Customers bolt cameras and winches of up to 12 kg under our multicopter. I need the part that they bolt to, 150 a year.

Origin is the middle of the belly, x across the skids. Four M5 studs come down at x = ±88, y = ±60. On each is a metal sleeve that ends 13 mm below the belly; your part goes against these ends and is held by wing nuts from below. Plastic shoes round the sleeves reach out to x = ±100, y = ±86, and want support from underneath. Connectors in the belly need the space beyond x = ±130.

The payload comes up with four M4 screws on a 100 mm square, and the customer can't reach behind to hold a nut. It pulls with 118 N at rest, 250 N at full thrust, and about 900 N for an instant in the hardest landing. Rain and mud reach it.

A flat plate does this: 206 x 172 mm, just large enough to lie under all four shoes, but for the tips of their outer corners, and well short of the connectors. The studs pass through 5.5 mm holes. On the 100 mm square are four 5.4 mm holes for M4 clinch nuts, pressed in from above, so the customer needs no access behind. The 13 mm gap over the plate leaves room for them.

The payload's screws are 38 mm inside the studs. In the hardest landing each side carries 450 N, or 17.1 N m. Across the section through the nuts' holes, that is about 280 MPa in a plate 1.5 mm thick, just past 6061-T6's yield of 276, and more beside the holes. So a plate that thin bends for good in the hardest landing. This one is 2.5 mm thick: that brings the landing down to 102 MPa, and about twice that beside the holes, for 95 g more. At full thrust it is 28 MPa. The landing case still needs a test.

Laser cutting makes the whole part. Tumbling takes off the burrs and anodising protects it from mud and rain.

CAD program (build123d, mm):

```python
"""Belly plate. z = 0 is its underside; its top lies 13 mm below the belly."""

from build123d import *

M5_CLEAR = 5.5
STUD_X = 88
STUD_Y = 60
BELLY_PLATE, BELLY_T = (206, 172), 2.5  # 1.5 thick, it would bend for good in the hardest landing
PAYLOAD_PITCH, CLINCH_HOLE = 100, 5.4  # the payload's mount: four M4 clinch nuts on a 100 mm square


def corners(x, y):
    return [(x, y), (-x, y), (-x, -y), (x, -y)]


STUDS, PAYLOAD_NUTS = corners(STUD_X, STUD_Y), corners(PAYLOAD_PITCH / 2, PAYLOAD_PITCH / 2)

with BuildPart() as plate:
    with BuildSketch():
        RectangleRounded(*BELLY_PLATE, 8)
        with Locations(*STUDS):
            Circle(M5_CLEAR / 2, mode=Mode.SUBTRACT)
        with Locations(*PAYLOAD_NUTS):
            Circle(CLINCH_HOLE / 2, mode=Mode.SUBTRACT)
    extrude(amount=BELLY_T)

result = plate.part
```
